Packing tape, 48 mm wide, turns upward at this roller on its way to the carton. The roller sits on a fixed 8 mm steel dowel pin between two arm plates whose inner faces are 54 mm apart.

Take the pin's axis as the datum. A guide plate starts 13 mm above it, and its face is upright, 10 mm to one side. The tape must leave the roller straight along that face, without a kink. The tape's pull is 9 N at most, so the roller carries up to 18 N. It turns only while a carton passes, at 0.3 m/s, nine times a minute, and it must start easily or the tape will drag. It works in card dust. One per machine, 120 a year.

The tape has to leave along a face 10 mm from the pin, so the roller is 20 mm in diameter and its side lies in line with that face.

The load is tiny. Spread over the bore, 18 N makes 18 / (8 x 53.6) = 0.04 MPa, so the roller runs directly on the steel pin. Ball bearings would add cost and seals that drag more than the plain bore. The bore is 8.1 mm, loose enough to turn freely with some dust in it.

It is 53.6 mm long, which leaves 0.4 mm of end play between the plates. The tape then has nearly 3 mm of roller on each side and can't drop over an end. Turned from 6061-T6, it is light and starts with little pull. The outer edges are broken by 0.3 mm.

CAD program (CadQuery, mm):

```python
"""Wrap roller."""

import cadquery as cq

RUN = 0.05
END_PLAY = 0.1
CHEEK_Y = 27
WRAP_D = 20
WRAP_PIN = 8

outside = WRAP_D
inside = WRAP_PIN + 2 * RUN
length = 2 * CHEEK_Y - 4 * END_PLAY

result = (
    cq.Workplane("XY")
    .circle(outside / 2)
    .extrude(length)
    .edges("%CIRCLE")
    .chamfer(0.3)
    .faces(">Z")
    .workplane()
    .hole(inside)
)
```
